In a motor's holding brake this plate is the fixed face that a friction disc is pressed against, with 590 N; the disc's lining runs from 54 to 64 mm diameter and puts up to 7 Nm on this face. The disc's collar, 43.5 mm across, stands 1.8 mm forward of the lining and must turn freely. Three 7 mm spacers support the plate on a 72 mm circle at 40°, 160° and 280°, counted anticlockwise from the right as seen from the rear, each with an M4 screw through it. The housing bore is 90 mm, and potting lies 5 mm in front of the friction face. Two wire ducts pass: one up to 18 x 11 mm, centred 38.3 mm out at 113°, and a 7 mm tube 36.7 mm out at 62°. The need is 12,000 a year.

Only 5 mm lies between the friction face and the potting, so the plate is 3.8 mm thick and the screw heads are sunk into it: 9.2 mm countersinks, 2.35 mm deep. That leaves 1.2 mm free in front.

It is blanked from 4 mm S235 sheet with outline, bore and notches in one stroke, then drilled. Grinding gives the flat face that the lining needs, and phosphate protects it.

The outside is 88 mm, 1 mm clear of the housing all round. A 45 mm bore lets the disc's collar turn inside the plate's thickness. The notches for the ducts are 19.5 and 9.5 mm wide and stop 32 mm from the axis, exactly at the lining's outer edge, so the lining is backed all the way round.

CAD program (build123d, mm):

```python
"""Brake end plate. z = 0 is its front, countersunk face and z points rearward; the disc rubs on the face at z = END_PLATE_T."""

import math
from build123d import *

M4_CLEAR = 4.5
M4_SINK = 9.2
POWER_WAY = 113
FEEDBACK_WAY = 62
BRAKE_D = 88
BRAKE_PCD = 72
END_PLATE_T = 3.8
END_PLATE_BORE = 45
BRAKE_NOTCHES, BRAKE_NOTCH_R, BRAKE_NOTCH_CORNER = [(POWER_WAY, 19.5), (FEEDBACK_WAY, 9.5)], 32, 4.5  # angle, width: the ducts pass here
SPACER_ANGLES = (40, 160, 280)


def polar(radius, angle):
    return radius * math.cos(math.radians(angle)), radius * math.sin(math.radians(angle))


SPACERS = [polar(BRAKE_PCD / 2, a) for a in SPACER_ANGLES]


def turned(*points):
    """The half section (r, z) of a body of revolution."""
    with BuildSketch(Plane.XZ) as section:
        Polygon(*points, align=None)
    return section.sketch


def countersunk(depth):
    """A hole for a countersunk M4 screw, from z = 0 toward +z."""
    with BuildPart() as hole:
        revolve(turned((0, 0), (M4_SINK / 2, 0), (M4_CLEAR / 2, (M4_SINK - M4_CLEAR) / 2), (M4_CLEAR / 2, depth), (0, depth)), Axis.Z)
    return hole.part


def brake_notches():
    with BuildSketch() as notches:
        for angle, width in BRAKE_NOTCHES:
            with PolarLocations(BRAKE_NOTCH_R, 1, angle):
                RectangleRounded(20, width, BRAKE_NOTCH_CORNER, align=(Align.MIN, Align.CENTER))
    return notches.sketch


def brake_plate_outline(bore):
    with BuildSketch() as plate:
        Circle(BRAKE_D / 2)
        add(brake_notches(), mode=Mode.SUBTRACT)
        fillet([v for v in plate.vertices() if v.Y > 1 and math.hypot(v.X, v.Y) > BRAKE_D / 2 - 0.01], 3)
        Circle(bore / 2, mode=Mode.SUBTRACT)
    return plate.sketch


with BuildPart() as plate:
    extrude(brake_plate_outline(END_PLATE_BORE), amount=END_PLATE_T)
    with Locations(*SPACERS):
        add(countersunk(END_PLATE_T), mode=Mode.SUBTRACT)

result = plate.part
```
